The encoder and plugs at the back of a servo motor need an enclosure that also carries the cable connector. z = 0 is the shield's seat, z rearward, y up from the shaft's axis.

The shield offers a 48.98 mm spigot 4.5 long, sealed by its own O-ring, and M3 threads on a 57 mm circle at 31° and every 90°. An earth screw's washer reaches 24.1 mm from the axis, and its head ends at z = 9.1. Beyond that, looped leads fill 46.1 mm across up to z = 30. Plugs inside a 40 mm circle are joined by hand from behind, after this part is on; a flat lid then closes it at z = 33.5 with four M3 screws on 55 mm at 60° and every 90°.

The connector has a 24 mm square base, seated at y = 29.5 and centred on z = 17, with M2.5 screws 19 mm apart and a 15 mm way for leads. Keep a 6 mm driver's path clear at the corners, on a 63 mm circle. IP54, 105 °C, 8,000 a year.

Since the plugs are joined with the cover in place, it is a tube open at both ends. I die-cast it in A380, parted at the mouth, with 1° of draft outside and 1.8° inside.

The mouth is bored 49 H7 for 10 mm, past the earth screw. From there the cast bore narrows to 46.4 mm, still outside the looped leads. A 2.5 mm lip at the rear leaves a 43 mm opening for fingers and plugs, and gives the lid's O-ring a groove in its face.

Long M3 screws hold the cover. Their heads sit at z = 30 in counterbores, under the lid. The other four corners are cored out for about 19 mm from the mouth, to avoid thick metal.

The connector's pad is milled flat 0.5 mm above the body's side, with a 15 mm hole and four M2.5 threads. Corner reliefs of 6.6 mm pass the driver. Powder coat finishes the outside.

CAD program (build123d, mm):

```python
"""Rear cover."""

import math
from functools import cache
from build123d import *

FLANGE = 58
FLANGE_THICK = 7
LENGTH = 146  # mounting face to rear end
MOUNT_PCD = 63
SCREW_PCD, SCREW_ANGLE = 57, 59  # the angle of the cored corners; the cover's own screws stand at 90 less this
ARM_CORNER = 2
REAR_ARM, REAR_ROOT = 39.5, 2.5  # the wider section of shield and cover
DRIVER_ROOM = 6.6  # in its roots, for the 6 mm shank of a torque driver
HOUSING_LONG = 96
SHIELD_THICK = 7
LID_THICK = 2.5
HOUSING_END = FLANGE_THICK + HOUSING_LONG
COVER_AT = HOUSING_END + SHIELD_THICK
LID_AT = LENGTH - LID_THICK
COVER_LONG = LID_AT - COVER_AT
STOCK = 0.6  # on cast faces that are machined
SIDE_STOCK = 0.3  # on cast bores and spigots, at the least
DRAFT_PIN = 4
FRONT_BORE = 49
GROOVE_WIDE = 2
GROOVE_DEEP = 1.15
LID_RING = 45
M2_5 = 2.5
M2_5_CORE = 2.05
M3 = 3
M3_CORE = 2.5
M3_CLEAR = 3.4
M3_BORE = 6
COVER_DRAFT, COVER_DRAFT_IN = 1, 1.8
COVER_SEAT, COVER_GRIP, COVER_CORED = 10, 30, 20  # the bored seat reaches past the earth screw
COVER_OPENING, COVER_LIP = 43.4, 2.5  # the plugs are joined through it
COVER_ANGLE = 90 - SCREW_ANGLE
LID_PCD = 55
LID_ANGLE = 60
LID_THREAD = 6.5
PAD_WIDE, PAD_LONG, PAD_HIGH, PAD_HOLE = 26, 30.5, 0.5, 15  # seat of the receptacle
RECEPTACLE_AT = 127
BASE_SCREWS, BASE_THREAD = 19, 4.6
BOTTOM = (Align.CENTER, Align.CENTER, Align.MIN)


def lean(depth, angle):
    """How far a drafted wall leans over its depth."""
    return depth * math.tan(math.radians(angle))


def polar(radius, angle):
    return radius * math.cos(math.radians(angle)), radius * math.sin(math.radians(angle))


def circle_of(diameter, count, start=0):
    return [polar(diameter / 2, start + 360 * k / count) for k in range(count)]


def outline(corners, plane=Plane.XY):
    """A sketch through corners (x, y) or (x, y, radius)."""
    with BuildSketch(plane) as sketch:
        Polygon(*[c[:2] for c in corners], align=None)
        for x, y, radius in (c for c in corners if len(c) == 3):
            fillet(sketch.vertices().sort_by_distance((x, y, 0))[0], radius)
    return sketch.sketch


def section(corners):
    """A half section (radius, z) to revolve about z."""
    return outline(corners, Plane.XZ)


def ring_section(inner_d, outer_d, low, high):
    return section([(inner_d / 2, low), (outer_d / 2, low), (outer_d / 2, high), (inner_d / 2, high)])


def cross(size, arm, root):
    """Corners of the cross-shaped section."""
    quarter = [(size / 2, arm / 2, ARM_CORNER), (arm / 2, arm / 2, root), (arm / 2, size / 2, ARM_CORNER)]
    return [(x * c - y * s, x * s + y * c, r) for c, s in ((1, 0), (0, 1), (-1, 0), (0, -1)) for x, y, r in quarter]


def turned_away(profile, radius, z):
    """What the lathe takes off between a profile, the given radius and the plane at z."""
    return section([*profile, (radius, profile[-1][1]), (radius, z), (profile[0][0], z)])


MOUNT_HOLES = circle_of(MOUNT_PCD, 4, 45)
SHIELD_SCREWS = circle_of(SCREW_PCD, 4, SCREW_ANGLE)
COVER_SCREWS = circle_of(SCREW_PCD, 4, COVER_ANGLE)
LID_SCREWS = circle_of(LID_PCD, 4, LID_ANGLE)
BASE_HOLES = [(i * BASE_SCREWS / 2, j * BASE_SCREWS / 2) for i, j in ((1, 1), (-1, 1), (-1, -1), (1, -1))]
COVER_BORE = [(FRONT_BORE / 2 + lean(1, 20), 0), (FRONT_BORE / 2, 1), (FRONT_BORE / 2, COVER_SEAT), (FRONT_BORE / 2 - 1, COVER_SEAT + 1)]
PAD_TOP = FLANGE / 2 + PAD_HIGH
PAD_MIDDLE = RECEPTACLE_AT - COVER_AT


@cache
def cover_casting():
    """The cover as it leaves the die, which parts at its mouth: a tube with a lip at its rear end."""
    mouth, tail, lip, inside = -STOCK, COVER_LONG + STOCK, COVER_LONG - COVER_LIP, FRONT_BORE / 2 - SIDE_STOCK
    cored, sunk = M3_CLEAR / 2 + lean(COVER_GRIP - mouth, COVER_DRAFT_IN), M3_BORE / 2 - SIDE_STOCK
    with BuildPart() as casting:
        extrude(outline(cross(FLANGE, REAR_ARM, REAR_ROOT), Plane.XY.offset(mouth)), tail - mouth, taper=COVER_DRAFT)
        with Locations(*[(x, y, mouth) for x, y in MOUNT_HOLES]):
            Cone(DRIVER_ROOM / 2, DRIVER_ROOM / 2 + lean(tail - mouth, COVER_DRAFT), tail - mouth, align=BOTTOM, mode=Mode.SUBTRACT)
        with BuildSketch(Plane.XY.offset(mouth)):
            with Locations((0, PAD_TOP + SIDE_STOCK + lean(PAD_LONG, COVER_DRAFT))):
                RectangleRounded(PAD_WIDE, 6, 0.8, align=(Align.CENTER, Align.MAX))
        extrude(amount=PAD_LONG - mouth, taper=COVER_DRAFT)
        revolve(section([(0, mouth), (inside, mouth), (inside - lean(lip - mouth, COVER_DRAFT_IN), lip, 0.8), (COVER_OPENING / 2, lip),
                         (COVER_OPENING / 2 - lean(tail - lip, DRAFT_PIN), tail), (0, tail)]), Axis.Z, mode=Mode.SUBTRACT)
        with Locations(*[(x, y, mouth) for x, y in COVER_SCREWS]):  # the counterbores are cored, and drilled to size
            Cone(cored, M3_CLEAR / 2, COVER_GRIP + STOCK - mouth, align=BOTTOM, mode=Mode.SUBTRACT)
            with Locations((0, 0, COVER_GRIP + STOCK - mouth)):
                Cone(sunk - lean(COVER_LONG - COVER_GRIP, DRAFT_PIN), sunk, COVER_LONG - COVER_GRIP, align=BOTTOM, mode=Mode.SUBTRACT)
        with Locations(*[(x, y, mouth) for x, y in SHIELD_SCREWS]):  # the other four corners are cored out
            Cone(cored, cored - lean(COVER_CORED, 2.2), COVER_CORED, align=BOTTOM, mode=Mode.SUBTRACT)
    return casting.part


with BuildPart() as cover:
    add(cover_casting())
    for low in (-1, COVER_LONG):
        revolve(ring_section(0, 2 * FLANGE, low, low + 1), Axis.Z, mode=Mode.SUBTRACT)
    revolve(turned_away(COVER_BORE, 0, -1), Axis.Z, mode=Mode.SUBTRACT)
    revolve(ring_section(LID_RING, LID_RING + 2 * GROOVE_WIDE, COVER_LONG - GROOVE_DEEP, COVER_LONG), Axis.Z, mode=Mode.SUBTRACT)
    with Locations(*[(x, y, COVER_GRIP) for x, y in COVER_SCREWS]):
        Cylinder(M3_BORE / 2, COVER_LONG, align=BOTTOM, mode=Mode.SUBTRACT)
    with Locations(*[(x, y, COVER_LONG) for x, y in LID_SCREWS]):
        Hole(M3 / 2, LID_THREAD)
        Hole(M3_CORE / 2, LID_THREAD + 1.5)
    seat = Plane((0, PAD_TOP, PAD_MIDDLE), x_dir=(1, 0, 0), z_dir=(0, 1, 0))
    with Locations(seat):
        Box(FLANGE, FLANGE, 2, align=BOTTOM, mode=Mode.SUBTRACT)
        Hole(PAD_HOLE / 2, FLANGE / 4)
        with Locations(*BASE_HOLES):
            Hole(M2_5 / 2, BASE_THREAD)
            Hole(M2_5_CORE / 2, BASE_THREAD + 0.8)

result = cover.part
```
